Spray bars on a crop drone branch at a polypropylene tee into two nozzles. This part feeds the nearer nozzle.

- Datum: the centre of the tee's mouth, on its level axis. The tee has a welding socket of 12 mm, 9.5 mm deep.
- The nozzle points straight down, its axis 12 mm out from the mouth.
- The nozzle is a screw cap, M12 x 1 inside, with its rim 35 mm below the level axis. A flat seal lies in it, and this part's end must press on that seal 41.8 mm below the axis.
- A check valve stands up out of the nozzle, 10.3 mm into this part's lower end. It is 6.5 mm across at its widest.
- Crop chemicals at up to 3.5 bar.
- 800 a year.

Pipe does the whole job: 12 mm polypropylene with a 2 mm wall, the same plastic as the tee, so it welds into the socket without glue or seal.

The nozzle stands only 12 mm from the tee's mouth, so the bend has a centre-line radius of 12 mm. It starts right at the mouth, and the straight piece before it is exactly the 9.5 mm that the socket swallows. So tight a bend would kink cold pipe, so it is made hot.

The nozzle screws straight onto the pipe. An M12 x 1 thread, 8.5 mm long, is cut on the lower end and leaves about 1.4 mm of wall over the 8 mm bore. The bore clears the check valve by 0.75 mm all round. The vertical leg reaches 41.8 mm below the axis, where its end face squeezes the seal. No separate fitting is needed between pipe and nozzle.

The part in OpenSCAD (millimetres):

```openscad
// Short elbow. z points up. The centre of the tee's mouth lies at (37, 0, -147), and the nozzle's axis 12 mm from it toward -x.

$fn = 96;
eps = 0.01;

RING_GAP = 1.2;
PIPE_D = 12;
PIPE_WALL = 2;
PIPE_R = 12;
TEE_SEAT = 9.5;
CRANK = 51;
BAR_Z = -147;
INNER_DROP = 25;
NOZZLE_Z = -182;
TEE_L = 28;
NOZZLE_SOCKET = 8;

PIPE_BORE = PIPE_D - 2 * PIPE_WALL;
PIPE_START = CRANK - TEE_L / 2 + TEE_SEAT;
PIPE_END = NOZZLE_Z - NOZZLE_SOCKET + RING_GAP;

// Straights joined by an arc; over lengthens both ends.
module bent_rod(d, over = 0) {
    bend_x = INNER_DROP + PIPE_R;
    bend_z = BAR_Z - PIPE_R;

    translate([bend_x - eps, 0, BAR_Z])
        rotate([0, 90, 0])
            cylinder(d = d, h = PIPE_START - bend_x + eps + over);

    translate([bend_x, 0, bend_z])
        rotate([90, 0, 0])
            rotate([0, 0, 90])
                rotate_extrude(angle = 90)
                    translate([PIPE_R, 0])
                        circle(d = d);

    translate([INNER_DROP, 0, PIPE_END - over])
        cylinder(d = d, h = bend_z - PIPE_END + eps + over);
}

difference() {
    bent_rod(PIPE_D);
    bent_rod(PIPE_BORE, over = 1);
}
```
